A servo motor's resolver sits in a round room at the rear, and this piece closes it to IP54. Take the joint face as zero, rearward positive. The room is 70 mm across and runs forward from the joint; the body there is 93 mm square, its corners cut by 9.5 mm at 45 degrees. Four M4 threads lie on a 72 mm square. The resolver's fixed rear face is at -11 mm, and its leads, 0.9 mm thick, leave that face at a radius of 14.6 mm and loop through the room. On the axis a nut 18.5 mm over its corners turns at 8,000 rpm, and the shaft ends at +2.5 mm. The leads must never reach the nut. Service staff take this piece off to set the resolver, against the grip of its seal. There is no load beyond handling. Yearly need: 400.

The risk here is a loose lead touching the nut. A collar, 25 mm outside and 22 mm inside, reaches forward to -10.5 mm, half a millimetre short of the resolver. It clears the nut's corners by about 1.8 mm and stays inside the leads' radius.

Spigot, O-ring groove and collar are round, so the piece is turned from 6061-T6 bar. It is then milled to the body's square and hollowed around the collar, which gives the leads room. The floor is 3 mm thick and starts at +5 mm, 2.5 mm behind the shaft's end.

The spigot is 69.9 mm across and 5.5 mm long. Its groove squeezes a 1.5 mm cord by 20 %. The screw heads are sunk 4.4 mm.

An O-ring holds a cover even with the screws out, so the left and right sides each have a notch 14 mm wide and 2 mm high at the joint for a blade.

The part in build123d (millimetres):

```python
"""Rear cover."""

from build123d import *

CLEARANCE = {3: 3.4, 4: 4.5, 5: 5.5}
GLAND_DEPTH = 1.2
GLAND_WIDTH = 2
TIE_PITCH = 72
HOUSING_W = 93
REAR_L, REAR_CORNER = 42, 9.5
REAR_BEARING = (15, 35, 11, 21.4)  # 6202-2Z/C3
REAR_BEARING_Z = -1
WAVE_GAP = 2
WEB_T = 3
RESOLVER_L = 16
RESOLVER_ROOM_D = 70
COVER_T, COVER_SPIGOT, COVER_ROOM_D, COVER_WALL = 8, 5.5, 62, 3
COVER_PLAY = 0.1
COVER_SCREW = 4
COVER_SINK_D = 8
COVER_SINK = 4.4
GUARD_D, GUARD_BORE, GUARD_GAP = 25, 22, 0.5  # a collar on the cover shuts the turning nut off from the resolver's leads
PRY_W, PRY_DEPTH, PRY_H, PRY_R = 14, 5, 2, 4.5  # a notch on each side takes a blade, to lift the cover off its O-ring
WEB_Z = REAR_BEARING_Z + REAR_BEARING[2] + WAVE_GAP
RESOLVER_Z = WEB_Z + WEB_T


def C(size):
    """Marks a corner as chamfered."""
    return ("chamfer", size)


def R(size):
    """Marks a corner as rounded."""
    return ("radius", size)


def corners_of(across, along):
    return [(sx * across / 2, sy * along / 2) for sx, sy in ((1, 1), (-1, 1), (-1, -1), (1, -1))]


def mirrored(half):
    """An outline from its right half, which runs from bottom to top."""
    return half + [(-x, *rest) for x, *rest in reversed(half)]


def cut_square(width, corner):
    """Right half of a square with its corners cut at 45 degrees."""
    a, b = width / 2, width / 2 - corner
    return [(b, -a), (a, -b), (a, b), (b, a)]


def outline(corners, plane=Plane.XY):
    """A sketch through corners (x, y), each with its chamfer or radius if it has one."""
    with BuildSketch(plane) as sketch:
        with BuildLine():
            Polyline(*[c[:2] for c in corners], close=True)
        make_face()
        for kind, size in sorted({c[2] for c in corners if len(c) > 2}):
            marked = [Vector(c[:2]) for c in corners if c[2:] == ((kind, size),)]
            vertices = [v for v in sketch.vertices() if any((Vector(v) - m).length < 1e-4 for m in marked)]
            (chamfer if kind == "chamfer" else fillet)(vertices, size)
    return sketch.sketch


def section(corners):
    """Half section of a turned piece through corners (diameter, z)."""
    return outline([(d / 2, *rest) for d, *rest in corners], Plane.XZ)


def groove(d, bottom, z, width):
    """Section of a groove in a shaft or bore of diameter d, from z rearward."""
    mouth = d + 1 if bottom < d else d - 1
    return section([(bottom, z), (mouth, z), (mouth, z + width), (bottom, z + width)])


def facing_rear(points, z):
    return [Location((x, y, z)) for x, y in points]


TIE_SCREWS = corners_of(TIE_PITCH, TIE_PITCH)
COVER_TURNED_D = 120
COVER_OUTLINE = mirrored(cut_square(HOUSING_W, REAR_CORNER))
COVER_FLOOR = COVER_T - COVER_WALL
GUARD_Z = RESOLVER_Z + RESOLVER_L + GUARD_GAP - REAR_L
COVER_OUTSIDE = [(GUARD_D, GUARD_Z, C(0.3)), (GUARD_D, -COVER_SPIGOT), (RESOLVER_ROOM_D - COVER_PLAY, -COVER_SPIGOT, C(0.3)),
                 (RESOLVER_ROOM_D - COVER_PLAY, 0, R(0.4)), (COVER_TURNED_D, 0)]
COVER_INSIDE = [(GUARD_BORE, GUARD_Z, C(0.3)), (GUARD_BORE, COVER_FLOOR, R(0.4)), (0, COVER_FLOOR)]
COVER_GLAND = (RESOLVER_ROOM_D, RESOLVER_ROOM_D - 2 * GLAND_DEPTH, -4, GLAND_WIDTH)

with BuildPart() as cover:
    revolve(section(COVER_OUTSIDE + [(COVER_TURNED_D, COVER_T), (0, COVER_T)] + COVER_INSIDE[::-1]), Axis.Z)
    revolve(groove(*COVER_GLAND), Axis.Z, mode=Mode.SUBTRACT)
    extrude(outline(COVER_OUTLINE), COVER_T - GUARD_Z, both=True, mode=Mode.INTERSECT)
    with BuildSketch(Plane.XY.offset(COVER_FLOOR)):
        Circle(COVER_ROOM_D / 2)
        Circle(GUARD_D / 2, mode=Mode.SUBTRACT)
    extrude(amount=-COVER_FLOOR - COVER_SPIGOT, mode=Mode.SUBTRACT)
    with BuildSketch():
        with GridLocations(HOUSING_W, 0, 2, 1):
            RectangleRounded(2 * PRY_DEPTH, PRY_W, PRY_R)
    extrude(amount=PRY_H, mode=Mode.SUBTRACT)
    with Locations(*facing_rear(TIE_SCREWS, COVER_T)):
        CounterBoreHole(CLEARANCE[COVER_SCREW] / 2, COVER_SINK_D / 2, COVER_SINK)

result = cover.part
```
